Live 14.8 V terminals sit in the open underside of a quadcopter's tail, and this cover must keep fingers and loose metal off them. With the datum midway between two rear posts, in the plane of the tail's underside, the opening is 28 mm wide and runs from 5.5 to 21.3 mm behind, with a 16 mm wide doorway continuing forward; insulated solder joints reach 0.85 mm below the plane, within 6 mm of the centreline and 6 to 11 mm behind. Bosses with 1.7 mm pilots stand 12 mm to each side, 19 mm behind. The bottom plate, 3 mm thick below the plane, ends 1.5 mm behind the datum in the middle and 3.5 mm at the posts, and nothing may hang far below it; 300 a year.

The cover is 3 mm thick, so its underside is flush with the bottom plate. It is 32 mm wide and overlaps the opening by 2 mm at each side. A 16 mm tongue closes the doorway from below and stops 0.3 mm short of the plate.

The solder joints dip below the tail, so a well of 14 x 11 mm is sunk 1.8 mm into the top. That leaves almost 1 mm of air under them and a 1.2 mm skin.

Two thread-forming screws hold it and let it come off for repair. Their heads sit in counterbores 1.4 mm deep, with 1.6 mm of plastic under them.

It carries no load beyond handling, so PLA is enough. It is printed on its underside, with the well open upward.

The model, in build123d:

```python
"""Tail floor. It shuts the socket's room from below, flush with the bottom plate, so that nothing reaches the battery terminals"""

from build123d import *

M2_CLEAR = 2.2
SIDES = (1, -1)
LEAD_IN = 0.3
BOTTOM_T = 3
TAIL_FRONT = -1.5
TAIL_R = 5
DOOR_HALF = 8
FLOOR_HALF, FLOOR_FRONT, FLOOR_REAR, FLOOR_T, FLOOR_SKIN = 16, -4, -22, BOTTOM_T, 1.2  # the floor under the battery terminals
WELL, WELL_Y = (14, 11), -8.5  # its hollow for the solder cups
FLOOR_SCREW_X = 12
FLOOR_SCREW_Y = -19
FLOOR_SINK = (4.4, 1.4)


def rounded(corners):
    """A face through corners (x, y, radius)."""
    with BuildSketch() as shape:
        with BuildLine():
            Polyline([c[:2] for c in corners], close=True)
        make_face()
        for x, y, r in corners:
            if r:
                fillet(shape.vertices().sort_by_distance((x, y, 0))[0], r)
    return shape.sketch


def mirrored(half):
    """Both halves of an outline that is symmetric about x = 0."""
    return half + [(-x, y, r) for x, y, r in reversed(half) if x]


FLOOR_HOLES = [(s * FLOOR_SCREW_X, FLOOR_SCREW_Y) for s in SIDES]

outline = rounded(mirrored([(FLOOR_HALF, FLOOR_REAR, TAIL_R - 1), (FLOOR_HALF, FLOOR_FRONT, 1), (DOOR_HALF, FLOOR_FRONT, 0), (DOOR_HALF, TAIL_FRONT - LEAD_IN, 0)]))
with BuildPart() as part:
    extrude(outline, FLOOR_T, dir=(0, 0, -1))
    chamfer(part.edges().group_by(Axis.Z)[0], LEAD_IN)
    with BuildSketch():
        with Locations((0, WELL_Y)):
            RectangleRounded(*WELL, 2)
    extrude(amount=FLOOR_SKIN - FLOOR_T, mode=Mode.SUBTRACT)
    with Locations([Pos(x, y, -FLOOR_T) * Rot(180, 0, 0) for x, y in FLOOR_HOLES]):
        CounterBoreHole(M2_CLEAR / 2, FLOOR_SINK[0] / 2, FLOOR_SINK[1])

result = part.part
```
